Weatherproof shell for a robot's mast camera. It tilts 90° up and down between the arms of a bracket.

- Datum: tilt axis at the shell's middle, X forward. The bracket's arms are 126 mm apart inside, and its base lies 77 mm below the axis.
- One side, 56 mm from the middle: a bearing 32 mm across and 7 mm wide on the axis. Behind it a servo with its face 8 mm in, held by four M3 at X -22 and -38, 12 mm above and below the axis.
- Other side, also at 56 mm: a sleeve 16 mm across, which turns in the bracket's arm. A lamp's hollow M10 stud runs through it on the axis, clamped by a nut inside.
- Camera: 46 × 54 mm and 92 mm long, fixed from behind by two M3, 36 mm apart.
- Front: a 3 mm plate with a window, its centre 9 mm off the middle towards the lamp, on 2 mm foam that should be squeezed to 1.4 mm.
- One 5 mm cable enters.
- IP65, -20 to +50 °C, 40 a year.

Servo seat, bearing seat, screw bosses and camera mount all belong in one shell, and 40 a year don't justify a mould. I print it in PA12 powder and paint it.

With its front plate the shell is 104 × 112 × 96 mm. Its corners swing at 71 mm, inside the 77 mm available. Walls are 4 mm, but the servo's side is 8 mm, because the 7 mm bearing lies in it and the servo bolts behind it.

The bearing's seat is milled after printing, to 32.04 mm, and the bearing is glued in. A press fit would creep loose in PA12.

Four corner bosses take the front plate's tapping screws. Each ends in a collar 1.4 mm high, which passes through the foam and stops the plate there, however hard the screw is tightened. The cable enters through the rear wall, thinned to 3 mm so that a standard grommet snaps in.

The foam seals only the front, and the grommet only guards the cable from chafing. With these alone the shell would miss IP65 at nine places: the cable, the lamp's stud, the bearing's opening and the six M3 holes. So at assembly I seal all nine with neutral-cure silicone, which doesn't corrode the electronics. It goes round the cable and its grommet, on the stud and under its nut, and under the heads of the camera's screws.

A thin film on the servo's face closes the bearing's opening and the servo's four holes. It is kept clear of the opening, because the bearing turns 1 mm from the servo. The servo's front edge passes the opening by only 1 mm, so there a bead is laid along the edge from inside instead. A tie round the cable, inside the grommet, keeps the cable's pull off the sealant. Whoever takes out the cable, lamp, camera or servo has to seal it afresh.

The model, in FreeCAD:

```python
"""Camera housing."""

import FreeCAD as App
import Part
from FreeCAD import Vector

PAN_LID_T = 8
CAMERA_BOX, CAMERA_WALL, CAMERA_FRONT_T, LENS_Y = (104, 112, 96), 4, 3, 9
FOAM_GAP = 1.4
FOAM_STOP = 5.4
SERVO_HOLES = [(x, z) for x in (-22, -38) for z in (-12, 12)]
CLEARANCE = {3: 3.4, 4: 4.5, 5: 5.5, 6: 6.6, 8: 9, 10: 11, 12: 13}
BEARINGS = {"NUP208": (40, 80, 18), "6208": (40, 80, 18), "6008": (40, 68, 15), "6204": (20, 47, 14), "6804": (20, 32, 7), "3202": (15, 35, 15.9), "HK3024": (30, 37, 24), "RB4510": (45, 70, 10)}
GROMMET_D = 8
GROMMET_WALL = 3
X, Y = Vector(1, 0, 0), Vector(0, 1, 0)


def corners(length, width):
    return [(i * length / 2, j * width / 2) for i, j in ((-1, -1), (1, -1), (1, 1), (-1, 1))]


def rounded_box(length, width, height, radius, corner):
    """A box with its four edges along X rounded."""
    box = Part.makeBox(length, width, height, corner)
    return box.makeFillet(radius, [e for e in box.Edges if e.BoundBox.XLength > length / 2])


def drill(shape, points, direction, d, depth):
    return shape.cut([Part.makeCylinder(d / 2, depth, p, direction) for p in points])


def countersink(shape, points, direction, screw, depth):
    shape = drill(shape, points, direction, CLEARANCE[screw], depth)
    return shape.cut([Part.makeCone(1.12 * screw, screw / 2, 0.62 * screw, p, direction) for p in points])


length, width, height = CAMERA_BOX
CAMERA_SCREWS = corners(width - 14, height - 14)
CAMERA_MOUTH = length / 2 - CAMERA_FRONT_T
CAMERA_NEAR, CAMERA_FAR = -width / 2, width / 2
CAMERA_REAR = -length / 2
BLOCK_SCREWS = [(LENS_Y, -18), (LENS_Y, 18)]
CAMERA_INLET = Vector(CAMERA_REAR + CAMERA_WALL - GROMMET_WALL, 0, 34)
CAMERA_BOSS = 5
GLUED_SEAT = 32.04  # a press fit would creep in PA12

rim = CAMERA_MOUTH - FOAM_GAP
housing = rounded_box(rim - CAMERA_REAR, width, height, 10, Vector(CAMERA_REAR, CAMERA_NEAR, -height / 2))
housing = housing.makeFillet(7, [e for e in housing.Edges if e.CenterOfMass.x < CAMERA_REAR + 0.01])
room = rounded_box(
    CAMERA_MOUTH - CAMERA_REAR - CAMERA_WALL,
    width - PAN_LID_T - CAMERA_WALL,
    height - 2 * CAMERA_WALL,
    8,
    Vector(CAMERA_REAR + CAMERA_WALL, CAMERA_NEAR + PAN_LID_T, -height / 2 + CAMERA_WALL),
)
housing = housing.cut(room)

bosses = [Part.makeCylinder(CAMERA_BOSS, length - 12, Vector(rim, y, z), -X) for y, z in CAMERA_SCREWS]
stops = [Part.makeCylinder(FOAM_STOP / 2, FOAM_GAP, Vector(rim, y, z), X) for y, z in CAMERA_SCREWS]
housing = housing.fuse(bosses).removeSplitter()
housing = housing.fuse(stops).removeSplitter()
housing = drill(housing, [Vector(CAMERA_MOUTH, y, z) for y, z in CAMERA_SCREWS], -X, 2.2, 14)

# The openings from here on are sealed with silicone at assembly
housing = drill(housing, [Vector(0, CAMERA_NEAR, 0)], Y, GLUED_SEAT, BEARINGS["6804"][2])
housing = drill(housing, [Vector(0, CAMERA_NEAR, 0)], Y, 28, PAN_LID_T)
housing = countersink(housing, [Vector(x, CAMERA_NEAR, z) for x, z in SERVO_HOLES], Y, 3, PAN_LID_T)
housing = drill(housing, [Vector(0, CAMERA_FAR, 0)], -Y, 10.5, CAMERA_WALL)
housing = drill(housing, [Vector(CAMERA_REAR, y, z) for y, z in BLOCK_SCREWS], X, CLEARANCE[3], CAMERA_WALL)
housing = drill(housing, [CAMERA_INLET], X, GROMMET_D, GROMMET_WALL)
housing = drill(housing, [CAMERA_INLET - X * CAMERA_WALL], X, GROMMET_D + 4, CAMERA_WALL)

result = housing.removeSplitter()
Part.show(result)
```
